Wanted: the dark ribbed sole of a toy robot's left foot. It only looks like a track; it doesn't move. It does carry two small rollers that keep the robot from tipping.

Datum: floor, in the foot's seam, beside the wheel axle; x outward, y rearward, z up; mm. Two shells hold the sole between x = −13.4 and 9.1. Their underside runs from the nose (−41.6, 18.4) by (−35.8, 4) and (51, 4) to the tail (56.4, 17.4), and the opening ends at z = 13.2. The outer shell has a notch in its lower edge, from y = −17.4 to 28 at the underside, z = 4, and from −14.2 to 24.8 at its top, z = 10.2; the sole must close it from behind. From both sides they push 2.4 pegs in at (y, z) −21.4, 7.9 and 33, 7.9.

The rollers are 8 across and 3 wide, at x = 0, y = −28.4 and 43.8, on steel pins of 2 × 20, with axes 5.2 above the floor. Each may carry 3.2 N.

The drive wheel, 26 across, reaches out to x = −8.8. Screws with 4.4 heads go up through the sole at (x, y) −9, ±16 and −3, 0. Keep 2 clear of the floor. 200,000 a year.

Ribs, peg eyes and roller pins all run across the foot, so I draw this ABS moulding in that direction. Roller slots and screw holes open downward and need slides.

The sole is a band 22.3 mm wide that wraps from nose to tail, 1.8 thick at its outer edge and, for draft, 1.3 at its inner edge. Its ribs are 2.6 wide and 1.5 high, about 3.7 apart. Their tips stand 2.2 above the floor, and they get lower toward the ends.

Two eyes, 5.2 mm thick, take the pegs from both sides, so the closed shells hold the sole without screws.

At each roller a cross bar, 4.8 mm thick, holds the pin on both sides of the slot. The pin is 20 mm long in a width of 22.3, so it stays inside, and the shells keep it from wandering out.

A notch in the inner edge clears the wheel by 2.4 mm sideways. Three holes of 5 mm let the screw heads and the driver through. Along the outer edge a wall 1.3 mm thick rises to z = 11 and closes the notch in the outer shell.

CAD program (FreeCAD, mm):

```python
"""Left lower tread."""

import math
import FreeCAD as App
import Part
from FreeCAD import Vector

DRAFT = 0.6  # degrees, on ribs, bosses and bores
WELL_D = 4.9
WHEEL_D = 26
RUN = 0.08
POD_MOUNTS = [(42, 16, -3.6), (42, -16, -3.6), (48, 0, 16.1)]  # the screws from below: x from the robot's middle, y and clamping level from the wheel axle
TYRE_X = 35.2
TYRE_W = 7
POD_X = 51
POD = [(-13.5, 37.3, 8), (-26, 31.4, 80), (-41.6, 18.4, 5.2), (-35.8, 4, 5.2), (51, 4, 5.2), (56.4, 17.4, 5.2), (37, 37.3, 6)]  # y and z
POD_NOTCH = [(-18.4, 2), (-14.2, 10.2, 1.5), (24.8, 10.2, 1.5), (29, 2)]
TREAD_IN, TREAD_OUT, TREAD_T, TREAD_PITCH, LUG_H, LUG_W = -13.3, 9, 1.8, 3.8, 1.5, 2.6
LOWER_TREAD_TOP = 13.2
LOWER_EYES = [(-21.4, 7.9), (33, 7.9)]
TREAD_PEG_D = 2.4
TREAD_EYE_D = 5.2
ROLLERS, ROLLER_D, ROLLER_W = (-28.4, 43.8), 8, 3
ROLLER_LIFT = 1.2
ROLLER_PIN_D = 2


def spot(axis, u, v, w):
    return Vector(*{"X": (w, u, v), "Y": (u, w, v), "Z": (u, v, w)}[axis])


def slope(degrees):
    return math.tan(math.radians(degrees))


def oblong(u0, u1, v0, v1, radius=0):
    return [(u0, v0, radius), (u1, v0, radius), (u1, v1, radius), (u0, v1, radius)]


def shifted(points, by, closed=True):
    """The line that runs beside the points, that far to their right."""
    flat = [Vector(p[0], p[1], 0) for p in points]
    ways = [(b - a).normalize() for a, b in zip(flat, flat[1:] + flat[:1])]
    if not closed:
        ways[-1] = ways[-2]
    out = []
    for k, (p, after) in enumerate(zip(points, ways)):
        before = ways[k - 1] if closed or k else after
        step = (before + after).cross(Vector(0, 0, 1)) * (by / (1 + before.dot(after)))
        radius = p[2] if len(p) > 2 else 0
        out.append((p[0] + step.x, p[1] + step.y, radius and max(radius + math.copysign(1, before.cross(after).z) * by, 0.15)))
    return out


def grown(points, by):
    area = sum(a[0] * b[1] - b[0] * a[1] for a, b in zip(points, points[1:] + points[:1]))
    return shifted(points, by if area > 0 else -by)


def contour(axis, points, w):
    """A closed wire: lines with rounded corners."""
    at = [spot(axis, p[0], p[1], w) for p in points]
    corners = []
    for k, (p, here) in enumerate(zip(points, at)):
        back, on = (at[k - 1] - here).normalize(), (at[(k + 1) % len(at)] - here).normalize()
        radius, half = p[2] if len(p) > 2 else 0, math.acos(max(back.dot(on), -1)) / 2
        middle = here + (back + on).normalize() * (radius / math.sin(half) - radius) if radius else here
        corners.append((here + back * (radius / math.tan(half)), middle, here + on * (radius / math.tan(half)), radius))
    edges = []
    for (start, middle, end, radius), following in zip(corners, corners[1:] + corners[:1]):
        if radius:
            edges.append(Part.Arc(start, middle, end).toShape())
        edges.append(Part.LineSegment(end, following[0]).toShape())
    return Part.Wire(edges)


def prism(axis, points, start, end, draft=0, grow=0):
    """The outline, grown, drawn from start to end along the axis; it narrows on the way by the draft."""
    first = contour(axis, grown(points, grow), start)
    if not draft:
        return Part.Face(first).extrude(spot(axis, 0, 0, end - start))
    last = contour(axis, grown(points, grow - abs(end - start) * slope(draft)), end)
    return Part.makeLoft([first, last], True, True)


def peg(axis, at, d, start, end, draft):
    """A round of diameter d at start, which narrows toward end by the draft."""
    base, along = spot(axis, at[0], at[1], start), spot(axis, 0, 0, end - start)
    length = abs(end - start)
    cone = Part.makeCone(d / 2, d / 2 - length * slope(draft), length, base, along)
    return cone.rotated(base, along, 75)  # keeps the seam of the roller bosses inside the tread


def mount_places():
    """The same from the sole's own datum: x and y of each screw from below, and the level at which it clamps the foot."""
    return [(x - POD_X, y, z + WHEEL_D / 2) for x, y, z in POD_MOUNTS]


def mount_wells():
    """The holes in the lower tread through which those screws go in."""
    return [peg("Z", (x, y), WELL_D + 0.1, POD[3][1] + TREAD_T, -20, -DRAFT) for x, y, _ in mount_places()]


def across_tread(points):
    return prism("X", points, TREAD_OUT, TREAD_IN, DRAFT)


def lug(y, z, angle, height=LUG_H, width=LUG_W):
    """A rib of the tread, standing at y, z and pointing at the angle."""
    c, s = math.cos(math.radians(angle)), math.sin(math.radians(angle))
    return across_tread([(y + up * c - side * s, z + up * s + side * c, r) for side, up, r in ((-width / 2 - 0.2, -0.7, 0), (-width / 2 + 0.5, height, 0.7), (width / 2 - 0.5, height, 0.7), (width / 2 + 0.2, -0.7, 0))])


def eye_bore(at):
    r = TREAD_PEG_D / 2 + 0.05
    start, waist, end = TREAD_IN - 1, -2, TREAD_OUT + 1
    inner = Part.makeCone(r + 0.05, r - 0.05, waist - start, spot("X", at[0], at[1], start), Vector(1, 0, 0))
    outer = Part.makeCone(r - 0.05, r + 0.05, end - waist, spot("X", at[0], at[1], waist), Vector(1, 0, 0))
    return inner.fuse(outer)


def roller_slot(y):
    return prism("Z", oblong(-ROLLER_W / 2, ROLLER_W / 2, y - ROLLER_D / 2 - 0.15, y + ROLLER_D / 2 + 0.15), ROLLER_D + ROLLER_LIFT + 0.3, -20, -DRAFT, 0.2)


def point_along(edges, distance):
    """The point at that distance along the chain of edges, and the direction there."""
    for edge in edges:
        if distance <= edge.Length:
            break
        distance -= edge.Length
    u = edge.getParameterByLength(distance)
    return edge.valueAt(u), edge.tangentAt(u)


def lower_tread():
    """Of the left pod: it wraps from the nose, under the pod, to the tail."""
    nose, toe, heel, tail = grown(POD, 0.3)[2:6]
    at_top = lambda low, high: (low[0] + (high[0] - low[0]) * (LOWER_TREAD_TOP - 0.2 - low[1]) / (high[1] - low[1]), LOWER_TREAD_TOP - 0.2)
    path = [at_top(toe, nose), toe, heel, at_top(heel, tail)]
    outline, hub = path + shifted(path, -TREAD_T, False)[::-1], ROLLER_D / 2 + ROLLER_LIFT
    outline[4], outline[7] = (outline[4][0] + 0.3, path[3][1]), (outline[7][0] - 0.3, path[0][1])
    sole = [e for e in contour("X", path, 0).Edges if e.CenterOfMass.z < LOWER_TREAD_TOP - 1]
    length = sum(e.Length for e in sole)
    count = round(length / TREAD_PITCH)

    parts = []
    for k in range(count + 1):
        here, way = point_along(sole, LUG_W / 2 + 0.3 + k * (length - LUG_W - 0.6) / count)
        way = way if way.y > 0 else -way
        parts.append(lug(here.y, here.z, math.degrees(math.atan2(way.z, way.y)) - 90, LUG_H * min(1, max(0.55, 1.6 - here.z / 10))))
    parts += [across_tread(oblong(y - TREAD_EYE_D / 2, y + TREAD_EYE_D / 2, toe[1] + 0.8, z + TREAD_EYE_D / 2, 2)) for y, z in LOWER_EYES]
    parts += [peg("X", (y, hub), ROLLER_PIN_D + 2.8, TREAD_OUT, TREAD_IN, DRAFT) for y in ROLLERS]
    parts.append(prism("X", oblong(POD_NOTCH[0][0] + 1, POD_NOTCH[-1][0] - 1, toe[1] + 0.8, POD_NOTCH[1][1] + 0.8, 1), TREAD_OUT, TREAD_OUT - 1.3))
    tread = across_tread(outline).multiFuse(parts).removeSplitter()

    holes = [eye_bore(at) for at in LOWER_EYES] + [roller_slot(y) for y in ROLLERS]
    holes += [peg("X", (y, hub), ROLLER_PIN_D + RUN / 2, math.copysign(ROLLER_W / 2, end), end, -DRAFT) for y in ROLLERS for end in (TREAD_OUT + 1, TREAD_IN - 1)]
    holes += [wheel_notch(), *mount_wells()]
    return tread.cut(holes)


def wheel_notch():
    return prism("X", oblong(-WHEEL_D / 2 + 0.6, WHEEL_D / 2 - 0.6, -2, 9), TYRE_X + TYRE_W + 2.4 - POD_X, TREAD_IN - 1, -1)


result = lower_tread()
Part.show(result)
```
